A drone's camera tilts by hand from level to 45° down on this bracket, which hangs below a deck on four rubber dampers. From the bracket's damper face and the tilt axis: the axis is 7 mm below the face; the dampers sit 7.5 mm to each side and 7.8 mm fore and aft of it, with 5 mm necks made for a 1.5 mm plate. The deck is 7 mm above the face and 1.5 mm thick, with a 6 mm hole over the axis; the craft's belly is 3.5 mm above the deck. The camera holder has a 4 mm thick lug on the axis, and a flat top 5.7 mm below it that reaches 12.3 mm forward and 9.3 mm back. An M3 thumbscrew and lock nut must hold 31 N·mm. The bracket must be caught after 1 mm of pull, and knocks mustn't crush the dampers. One per craft, 100,000 a year.

A 1.5 mm plate buttons onto the dampers, and two ears below it form a fork round the holder's lug. Squeezed by the thumbscrew, two faces at about 3 mm radius with friction of 0.3 need 17 N to hold 31 N·mm. One ear has a hexagonal pocket for the nut, so a single hand sets the tilt.

The stops are moulded on. The level holder rests on an apron in front, and at 45° its rear edge meets a small post.

Upward, a 4 mm post passes through the deck's hole and ends 1 mm beyond it; a flanged screw in its end catches the camera before a damper pulls out. The screw's head, 1.7 mm high, is only 0.8 mm from the belly, so a rib across the plate, in line with the post, stops 0.6 mm short of the deck and takes a straight knock first. Two snubbers, in front and behind, stop 1.2 mm short and take knocks that rock the camera; alone, they would let the screw strike the belly. They can't be as long as the rib: at 45° the camera's 0.41 N hangs 20 mm behind the dampers' middle, and on four dampers of 0.55 N/mm that lifts the front snubber by up to 0.8 mm. If it touched the deck, it would pass the rotors' vibration to the camera.

ABS is stiff enough for these short ears. Two slides form the cross hole and the nut's pocket.

The part in CadQuery (millimetres):

```python
"""Camera bracket, drawn upside down: +z is down in flight, and -y is forward.

The damper face is at z = 110, and the tilt axis at y = -21, z = 117.
"""

import math
import cadquery as cq

WALL = 1.4
DRAFT = 0.6
PILOT = 0.8  # pilot hole over tapping screw
MOUNT_HALF, MOUNT_Y, DECK_Z, PLATE_T = 13.5, (-39.5, -8), 103, 1.5
TILT_Y, TILT_Z, TILT_RANGE, FORK_R, LUG_T, EAR_T = -21, 117, 45, 4.4, 4, 3
BRACKET_Z, BRACKET_FRONT, SNUB_GAP = 110, -37, 1.2
RIB_GAP = 0.6  # the tether screw's head is 0.8 from the belly
DAMPERS = [(x, TILT_Y + y) for x in (-7.5, 7.5) for y in (-7.8, 7.8)]
DAMPER_NECK = 5
TETHER_D = 4
TETHER_GAP = 1
TETHER_Z = DECK_Z - PLATE_T - TETHER_GAP
CAMERA_Y = -22.5
HOLDER_Z = (122.7, 172.4)
HOLDER_DEPTH = 22.2


def lean(height, draft=DRAFT):
    return abs(height) * math.tan(math.radians(draft))


def peg(x, y, d, z0, z1, draft=DRAFT):
    """A post of diameter d at z0 that thins toward z1; with a negative draft it thickens."""
    cone = cq.Solid.makeCone(d / 2, d / 2 - lean(z1 - z0, draft), z1 - z0, cq.Vector(x, y, z0))
    return cq.Workplane(obj=cone)


def pilot(x, y, screw, mouth, floor):
    """The cored hole for a tapping screw."""
    return peg(x, y, screw * PILOT + 0.05, mouth, floor)


def block(xs, ys, z0, z1, draft=DRAFT):
    """A rib or box that spans xs and ys at z0 and thins toward z1."""
    (x0, x1), (y0, y1), e = xs, ys, lean(z1 - z0, draft)
    return (
        cq.Workplane("XY", origin=((x0 + x1) / 2, (y0 + y1) / 2, z0))
        .rect(x1 - x0, y1 - y0)
        .workplane(offset=z1 - z0)
        .rect(x1 - x0 - 2 * e, y1 - y0 - 2 * e)
        .loft(ruled=True)
    )


def tilt_ear(x0, x1, root):
    """An ear round the tilt axis that grows out of the face at z = root."""
    tip = TILT_Z + FORK_R + 1
    spread = lean(TILT_Z - root, 0.55)
    return (
        cq.Workplane("YZ", origin=(x0 - 1, 0, 0))
        .moveTo(TILT_Y - FORK_R - 0.2, root)
        .lineTo(TILT_Y + FORK_R + 0.2, root)
        .lineTo(TILT_Y + FORK_R, TILT_Z)
        .threePointArc((TILT_Y, TILT_Z + FORK_R), (TILT_Y - FORK_R, TILT_Z))
        .close()
        .extrude(x1 - x0 + 2)
        .intersect(block((x0 - spread, x1 + spread), (-40, 0), root, tip, 0.55))
    )


NUT_X = LUG_T / 2 + EAR_T - 1.2


def nut_pocket(depth):
    """For an ISO 10511 M3 nut."""
    return (
        cq.Workplane("YZ", origin=(NUT_X, TILT_Y, TILT_Z))
        .polygon(6, 5.7 / math.cos(math.pi / 6))
        .extrude(depth)
    )


top, front = BRACKET_Z + PLATE_T, CAMERA_Y - HOLDER_DEPTH / 2 - 0.7
heel_y, heel_z = CAMERA_Y + HOLDER_DEPTH / 2 - 0.35 - TILT_Y, HOLDER_Z[0] - TILT_Z
tilt = math.radians(TILT_RANGE)
stop_y = TILT_Y + heel_y * math.cos(tilt) + heel_z * math.sin(tilt)
stop_z = TILT_Z + heel_z * math.cos(tilt) - heel_y * math.sin(tilt)

# plate, with a lead-in at each hole for the damper's head
bracket = (
    cq.Workplane("XY", origin=(0, BRACKET_FRONT, BRACKET_Z))
    .box(2 * MOUNT_HALF, MOUNT_Y[1] - BRACKET_FRONT, PLATE_T, centered=(True, False, False))
    .faces(">Z")
    .workplane(origin=(0, 0, 0))
    .pushPoints(DAMPERS)
    .hole(DAMPER_NECK)
    .faces("<Z")
    .edges("%CIRCLE")
    .chamfer(0.3)
)
bracket = bracket.union(block((-MOUNT_HALF, MOUNT_HALF), (front, front + 1.7), top, HOLDER_Z[0]))  # apron; the level camera stops on it
snubbers = [((-MOUNT_HALF, MOUNT_HALF), (BRACKET_FRONT, BRACKET_FRONT + WALL)), ((-1.8, 1.8), (MOUNT_Y[1] - WALL, MOUNT_Y[1]))]  # they meet the deck when a knock rocks the camera
for xs, ys in snubbers:
    bracket = bracket.union(block(xs, ys, BRACKET_Z, DECK_Z + SNUB_GAP))
bracket = (
    bracket.union(peg(0, TILT_Y, TETHER_D, TETHER_Z, BRACKET_Z, -DRAFT))
    .union(block((-MOUNT_HALF, MOUNT_HALF), (TILT_Y - WALL / 2, TILT_Y + WALL / 2), BRACKET_Z, DECK_Z + RIB_GAP))  # rib between the dampers; it takes a straight knock
    .union(block((-2, 2), (stop_y - 1, stop_y + 1), top, stop_z))  # stop for the full tilt
    .union(tilt_ear(-LUG_T / 2 - EAR_T, -LUG_T / 2, top))
    .union(tilt_ear(LUG_T / 2, NUT_X + 2.4, top))
    .cut(pilot(0, TILT_Y, 2, TETHER_Z, BRACKET_Z))
    .cut(cq.Workplane("YZ", origin=(-9, TILT_Y, TILT_Z)).circle(3.2 / 2).extrude(18))
    .cut(nut_pocket(4))
)

result = bracket
```
